A robot's wrist body hangs between the two cheeks of a fork, and on one side it needs a pivot that also houses the bearings of a small drive shaft running through its middle. From the wrist body's side face, with a 24 mm bore and four M3 threads on a 32 mm circle, the pivot bearing (40 by 52 by 7 mm) lies 2 to 9 mm outward in the cheek; the 8 mm drive shaft needs a bearing of 8 by 16 by 5 mm from 19.5 to 14.5 mm inward, another whose outer side is 10.5 mm outward, and an oil seal of 8 by 14 by 4 mm between them. The wrist is already in the fork when the pivot goes in through the cheek's 52 mm bore; it bears up to 10 N m across bearings 74 mm apart, and 1,200 are made a year.

The pivot must go in from outside, so no diameter may exceed 52 mm, and the screws must be reached from its outer end. That gives one stepped sleeve. A stem of 23.96 mm centres it in the wrist body. A collar, 44 mm across and 2 mm thick, seats on the side face and stops the pivot bearing. The journal of 40.01 mm holds that bearing's inner ring tight.

Four 3.4 mm holes run the length of the journal to the M3 threads, between the bearing seat outside and the shaft's bearing inside.

The 10 N m load the bearing with 10 / 0.074 = 135 N, which is little. Running true matters more, because the drive shaft turns inside the pivot. So the piece is C45, turned from bar, with the bearing seats ground. The bore has a seat of 15.994 mm at each end, and a 14 mm seat for the seal just inside the outer one. The bore narrows to 12.8 mm between its ends, so grinding takes two holdings: the journal and the outer seat in the first; then the piece is turned round, held on the ground journal and trued to it within 0.005 mm, for the inner seat and the stem.

CAD program (CadQuery, mm):

```python
"""Trunnion. Its axis is z, which points outward; the wrist body's side face lies at z = 40.5."""

import cadquery as cq

PILOT_PLAY = 0.04  # a pilot is this much under its H7 bore
BEARING_FIT = 0.01
SMALL_FIT = 0.006


def pilot(diameter):
    return diameter - PILOT_PLAY


CLEARANCE = {3: 3.4, 4: 4.5, 5: 5.5, 6: 6.6, 8: 9, 10: 11, 16: 18}
BEARING_688 = (8, 16, 5)
SEAT_688 = BEARING_688[1] - SMALL_FIT
FORE_X = 50
SIDE_BEARING = (40, 52, 7)
BEARING_SHIM = (SIDE_BEARING[1], 47, 0.5)
SIDE_BEARING_X = FORE_X - BEARING_SHIM[2] - SIDE_BEARING[2]
WRIST_X = 40.5
MITRE_MOUNT = 21
GEAR_ROOM = 24
PINION_SEAL, PINION_SEAL_X = (8, 14, 4), 45

EDGE = 0.3  # chamfer on each outside corner
TOP = FORE_X + 1
PILOT_R = pilot(GEAR_ROOM) / 2
FLANGE_R = 44 / 2
JOURNAL_R = (SIDE_BEARING[0] + BEARING_FIT) / 2
SEAT_R = SEAT_688 / 2
BORE_R = 12.8 / 2
SEAL_R = PINION_SEAL[1] / 2
LOWER_SEAT_END = MITRE_MOUNT + 5
SEAL_START = PINION_SEAL_X - PINION_SEAL[2]
UPPER_SEAT_START = FORE_X - 4

# The (radius, z) outline: up the outside, then down the bore
half_section = [
    (PILOT_R - EDGE, MITRE_MOUNT), (PILOT_R, MITRE_MOUNT + EDGE),
    (PILOT_R, WRIST_X),
    (FLANGE_R - EDGE, WRIST_X), (FLANGE_R, WRIST_X + EDGE),
    (FLANGE_R, SIDE_BEARING_X - EDGE), (FLANGE_R - EDGE, SIDE_BEARING_X),
    (JOURNAL_R, SIDE_BEARING_X),
    (JOURNAL_R, TOP - EDGE), (JOURNAL_R - EDGE, TOP),
    (SEAT_R + EDGE, TOP), (SEAT_R, TOP - EDGE),
    (SEAT_R, UPPER_SEAT_START),
    (SEAL_R + EDGE, UPPER_SEAT_START), (SEAL_R, UPPER_SEAT_START - EDGE),
    (SEAL_R, SEAL_START),
    (BORE_R + EDGE, SEAL_START), (BORE_R, SEAL_START - EDGE),
    (BORE_R, LOWER_SEAT_END + EDGE), (BORE_R + EDGE, LOWER_SEAT_END),
    (SEAT_R, LOWER_SEAT_END),
    (SEAT_R, MITRE_MOUNT + EDGE), (SEAT_R + EDGE, MITRE_MOUNT),
]

result = (
    cq.Workplane("XZ")
    .polyline(half_section)
    .close()
    .revolve(360, (0, 0), (0, 1))
    # four screw holes through the flange
    .copyWorkplane(cq.Workplane("XY", origin=(0, 0, TOP)))
    .polarArray(32 / 2, 45, 360, 4)
    .hole(CLEARANCE[3])
)
```
